- The part is a swinging link. Two of them carry the rear of a shaking sieve deck, one each side.
- Datum: the link's inner face, toward the deck; distances run outward.
- Lower pivot: a plain bush, 12 mm outside with a 6 mm long body, whose flange lies on the inner face. Its pin's head, 16 mm across, starts at 8.5 mm and must never rub.
- Upper pivot: a 16 mm stub fixed in the link. The frame's bearing for it is centred at 17 mm.
- The pivots are 215 mm apart, and the link leans 43 degrees from plumb.
- A cross tube joins the two links, 32 mm from the upper pivot, measured down the link.
- Load: about 300 N along the link, reversing 7.8 times a second.
- Wet sand and salt.
- 24 a year.

The load runs along the link, but the two bearings aren't in line: the bush is centred at 3 mm and the frame's bearing at 17 mm. That 14 mm offset bends the link, and the upper eye is its weakest place.

- **Thickness:** the link is 26 mm wide, and beside the 16.3 mm stub hole 9.7 mm of steel remains. At 8 mm thick the stress is 300 × 14 / (9.7 × 8² / 6) = 41 MPa each way. At 5 mm it would be 104 MPa, too much for a weld that shakes for hours.
- **Lower eye:** 8 mm of steel would leave only 0.5 mm to the pin's head. An 18 mm counterbore, 2 mm deep, opens that to 2.5 mm and leaves 6 mm, the length of the bush's body.
- **Making:** laser-cut stainless steel, which needs no coating that sand would wear off. The bush hole is reamed after welding, so heat can't spoil its fit.

The model, in OpenSCAD:

```openscad
// Rear hanger. The origin is the lower pivot at mid-thickness; x runs to the upper pivot and z outward, so the inner face is at z = -4.

$fn = 96;
eps = 0.01;

PLAY = 0.3;  // a laser-cut hole over what passes through it

HANGER_L = 215;
HANGER_W = 26;
REAR_HANGER_T = 8;
REAR_HANGER_SINK = [18, 2];  // diameter, depth
SWING_D = 16;
SWING_PIN = 10;

module hanger_plate(t) {
    linear_extrude(t, center = true)
        difference() {
            hull()
                for (x = [0, HANGER_L])
                    translate([x, 0]) circle(d = HANGER_W);
            circle(d = SWING_PIN + 2);
            translate([HANGER_L, 0]) circle(d = SWING_D + PLAY);
        }
}

difference() {
    hanger_plate(REAR_HANGER_T);
    translate([0, 0, REAR_HANGER_T / 2 - REAR_HANGER_SINK[1]])
        cylinder(d = REAR_HANGER_SINK[0], h = REAR_HANGER_SINK[1] + eps);
}
```
